Three slotted light sensors on the side of a linear axis report its two ends and its home position. Design the piece on the carriage that interrupts their beams. Heights are from the base's underside, distances outwards from the base's side face.

- The carriage's side face lies 2 mm inside the base's side face. It has two M3 threads, 16 mm apart and 52.5 mm up.
- Sensor slots are 5 mm wide, centred 8.5 mm out. They open upwards at 38 mm; their floor is at 29 mm.
- The base's wall, 41 mm high, lies between carriage and sensors.
- The carriage can overrun a limit by up to 11 mm, and the signal must last all the way.
- Home and the near limit are 28 mm apart and must not trip together.
- No load but its own inertia, at 500 mm/s. Indoors, dry.
- One per machine, 500 machines a year.

Nothing loads this flag, so 1 mm sheet steel is enough, cut by laser, bent and zinc plated. It also leaves 2 mm of air on each side in the 5 mm slot.

The path is a jog. The foot lies on the carriage, 26 mm long and 9 mm high, with two 3.4 mm holes. The sheet then steps 10 mm outwards at 46 mm height, clear of the 41 mm wall, and drops to 31 mm. There it sits 7 mm deep in the slot and 2 mm off its floor.

The vane's length along the travel settles the signal. The carriage can go 11 mm past the point where the limit trips; a 14 mm vane still covers the beam there. It is also half of the 28 mm between home and limit, so the two never trip together.

The model, in CadQuery:

```python
"""X flag. x runs from the flag's middle, y from the base's middle and z up from its underside; the base's side face lies at y = -70."""

import cadquery as cq

SENSOR_REACH = 20
FORK_MID = 8.5
FLAG_T, FLAG_SCREW_H, FLAG_FOOT_W, FLAG_JOG_H, VANE_L, VANE_DIP = 1, 52.5, 9, 46, 14, 7


class X:
    """The level module: two 15 mm rails with the screw between them."""

    half, slot_h = 70, 18
    wing_half = 68
    flag_pitch = 16


CLEARANCE = {3: 3.4, 4: 4.5, 5: 5.5, 6: 6.6}


def folded_vane(m):
    """The vane: a sheet with two square bends, inside radius FLAG_T."""
    t = FLAG_T
    bend = 1.5 * t  # radius of the sheet's centre line
    foot, fork = -m.wing_half - t / 2, -m.half - FORK_MID
    tip = m.slot_h + SENSOR_REACH - VANE_DIP
    return (
        cq.Workplane("YZ")
        .moveTo(foot - t / 2, FLAG_SCREW_H)
        .vLineTo(FLAG_JOG_H + bend)
        .tangentArcPoint((-t, -t))
        .hLineTo(fork + bend)
        .tangentArcPoint((-2 * t, -2 * t))
        .vLineTo(tip)
        .hLine(t)
        .vLineTo(FLAG_JOG_H - bend)
        .tangentArcPoint((t, t))
        .hLineTo(foot - bend)
        .tangentArcPoint((2 * t, 2 * t))
        .vLineTo(FLAG_SCREW_H)
        .close()
        .extrude(VANE_L / 2, both=True)
    )


def flag_length(m):
    return m.flag_pitch + 10


def flag_holes(m):
    return (
        cq.Workplane("XZ", origin=(0, -m.wing_half, FLAG_SCREW_H))
        .rarray(m.flag_pitch, 1, 2, 1)
        .circle(CLEARANCE[3] / 2)
        .extrude(FLAG_T)
    )


m = X

result = (
    cq.Workplane("XY", origin=(0, -m.wing_half - FLAG_T / 2, FLAG_SCREW_H))
    .box(flag_length(m), FLAG_T, FLAG_FOOT_W)
    .union(folded_vane(m))
    .cut(flag_holes(m))
)
```
